- Guides a wing joiner into a spar when a drone's outer wing panel is pushed on in the field.
- The joiner is a tube of 25 mm outside and 23 mm inside diameter. Datum: its end face, on its axis.
- The spar it enters has a 25.2 mm bore and a plain sawn end.
- The panel, with its boom and motors, weighs about 4 kg. It is held by hand, so it arrives a millimetre or two off line and may rest on the guide.
- Once the panel is home, the guide carries nothing. It must never bind in the spar.
- The inside of the spar is free for at least 50 mm beyond the joiner's end.
- 200 a year: one for each of the two joints.

With only 0.1 mm between joiner and spar on each side, two square tube ends would catch. A cone solves most of that, and nylon will not score the spar's bore as a metal edge would. I print it in PA12; the piece is small and needs no tool.

The cone is 8 mm long and narrows from 24.8 to 20 mm. Its tip therefore enters a 25.2 mm bore even when the panel is 2.6 mm off line. At the base it is 0.1 mm smaller in radius than the joiner, so the nose cannot bind once the tube is in the spar. But this leaves a step: when the panel rests on the nose, the spar's end catches the joiner's edge if that is left square, by 0.1 mm, or by 0.25 mm if the nose is glued 0.15 mm off centre. A wider nose is no cure: to cover the edge even when off centre it would have to be 25.3 mm across, and the bore is 25.2 mm. So I ask the joiner's designer for a 0.4 mm chamfer on the outer edge at this end, cut before the nose is glued in; the spar then slides up it and over the step. The chamfer leaves the joiner's end face 24.2 mm across. The nose's base, at 24.8 mm, covers that all round, by 0.15 mm at the least when off centre, so no square edge is left to catch.

A spigot, 22.7 mm across and 5 mm long, goes into the joiner with 0.15 mm all round for glue. A 0.4 mm chamfer starts it.

An 18 mm bore runs right through. It leaves 1 mm of wall at the tip and more toward the base, enough for a panel resting there for a moment.

The part in FreeCAD (millimetres):

```python
"""Main nose."""

import FreeCAD as App
import Part
from FreeCAD import Vector

BOND = 0.15  # glue line
MAIN_JOINER_D = 25
MAIN_JOINER_WALL = 1
NOSE_L = 8
NOSE_TAPER = 2.5
NOSE_SPIGOT = 5
diameter = MAIN_JOINER_D
wall = MAIN_JOINER_WALL

nose = Part.makeCone(diameter / 2 - 0.1, diameter / 2 - NOSE_TAPER, NOSE_L)
spigot = Part.makeCylinder(diameter / 2 - wall - BOND, NOSE_SPIGOT, Vector(0, 0, -NOSE_SPIGOT))
bottom = [e for e in spigot.Edges if abs(e.CenterOfMass.z + NOSE_SPIGOT) < 0.01]
spigot = spigot.makeChamfer(0.4, bottom)
nose = nose.fuse(spigot).removeSplitter()
bore = Part.makeCylinder(diameter / 2 - NOSE_TAPER - 1, 4 * NOSE_L, Vector(0, 0, -2 * NOSE_L))
nose = nose.cut(bore)

result = nose
Part.show(result)
```
